Needed 260,000 times a year, this foot fixes an air pipe and one or two bellows ends to the stretchy 1.5 to 2 mm cloth on the back of a finger, where such feet repeat every 40 mm and as much cloth as possible must stay free between them. Heights count from the cloth: the pipe's axis is at 11.5 mm, and its 3 mm square peg, 3.7 mm long, has its shoulder at 5.6 mm; the bellows' 10 mm necks are seated 9.2 mm either side of the middle. A cover 20 mm long, 12 mm wide inside, drops over it and must be held down by ledges at 18.4 mm, reached through top windows 10 mm long that span 3.3 to 6.45 mm from the centre line. One bellows can push along the axis with 11.3 N, and partly upward when its joint is bent.

The foot must grip the cloth without stiffening it, so I tack it on like a button, through four 1.4 mm holes. The rows are 11 mm apart, which leaves 29 mm of cloth free at the 40 mm pitch. A push of 11.3 N at 11.5 mm height tips the foot with 130 N mm, or 12 N on a row of stitches. A bent joint also lifts the foot, so the stitches are to be pull-tested.

I mould it in PA6, which stands thread rubbing in the holes. The plate is 1.5 mm thick. A boss with a 3.2 mm square socket takes the peg and stops the pipe turning, and a hollowed upright at each end supports a neck from below.

Two arms, 1.2 mm thick, rise to hooks that overlap the cover's ledges by 0.55 mm. Bending 17 mm of arm that far strains it by only 0.34%. The tool's core comes up beside the arms to form the hooks' undersides, so no slides are needed.

The model, in CadQuery:

```python
"""Block base. Tacked to the cloth through four holes, like a button."""

import math
import cadquery as cq

FINE_SLOPE = math.tan(math.radians(0.6))  # ribs, bosses and bores
BLOCK_L = 20
BLOCK_W = 16
BLOCK_H = 20
BLOCK_WALL = 1.6
SLIT_Y, SLIT_W, SLIT_L = 3.3, 1, 10
SIDE_WALL, ARM_T, HOOK, BASE_T = 2, 1.2, 0.55, 1.5
SEW_ROWS = (-5.5, 5.5)  # a base is tacked on under its block, which leaves 29 of cloth free over a joint
SEW_HOLE, SEW_PITCH = 1.4, 3.8
AIR_Z = 11.5
NECK_D = 10
SLOT_D = 10.4
PEG = 3
PEG_PLAY = 0.2
PEG_BOSS = 5.4
PEG_BOSS_H = 5.6
BEAD_IN = BLOCK_WALL / 2


def blade(length, width, tip, root, slope=FINE_SLOPE):
    """A rib or slot of that size at its tip, drafted toward its root."""
    grow = 2 * slope * abs(tip - root)
    return (
        cq.Workplane("XY", origin=(0, 0, tip))
        .rect(length, width)
        .workplane(offset=root - tip)
        .rect(length + grow, width + grow)
        .loft(ruled=True)
    )


HOOK_TIP = BLOCK_W / 2 - SIDE_WALL - 0.2 + HOOK

near, ledge = SLIT_Y + SLIT_W, BLOCK_H - BLOCK_WALL + 0.05
far, end = near + ARM_T, BLOCK_L / 2 - BLOCK_WALL

arm = (
    cq.Workplane("YZ")
    .workplane(offset=-SLIT_L / 2)
    .polyline([
        (near - 0.25, 0),
        (far - 0.2, 0),
        (far, ledge),
        (HOOK_TIP, ledge),
        (HOOK_TIP, ledge + 0.6),
        (HOOK_TIP - 0.8, BLOCK_H),
        (near, BLOCK_H),
    ])
    .close()
    .extrude(SLIT_L)
    .intersect(blade(SLIT_L - 0.7, 20, BLOCK_H, 0))
)

base = (
    cq.Workplane("XY")
    .rect(BLOCK_L, NECK_D - 0.2)
    .extrude(BASE_T)
    .edges("|Z")
    .fillet(0.4)
    .union(cq.Workplane("XY").rect(2 * end - 0.3, 2 * far - 0.4).extrude(BASE_T))
    .cut(
        cq.Workplane("XY")
        .pushPoints([(row, side * SEW_PITCH / 2) for row in SEW_ROWS for side in (-1, 1)])
        .circle(SEW_HOLE / 2)
        .extrude(BASE_T)
    )
)

bead = blade(BLOCK_WALL - 0.25, NECK_D - 0.6, AIR_Z - 2.4, 0)
for side in (-1, 1):
    base = base.union(bead.translate((side * (BLOCK_L / 2 - BEAD_IN - 0.1), 0, 0)))

air = cq.Workplane("YZ", origin=(0, 0, AIR_Z)).circle(SLOT_D / 2).extrude(BLOCK_L, both=True)

result = (
    base.cut(air)
    .union(arm)
    .union(arm.mirror("XZ"))
    .union(blade(PEG_BOSS, PEG_BOSS, PEG_BOSS_H, 0))
    .cut(blade(PEG + PEG_PLAY, PEG + PEG_PLAY, BASE_T, PEG_BOSS_H))
)
```
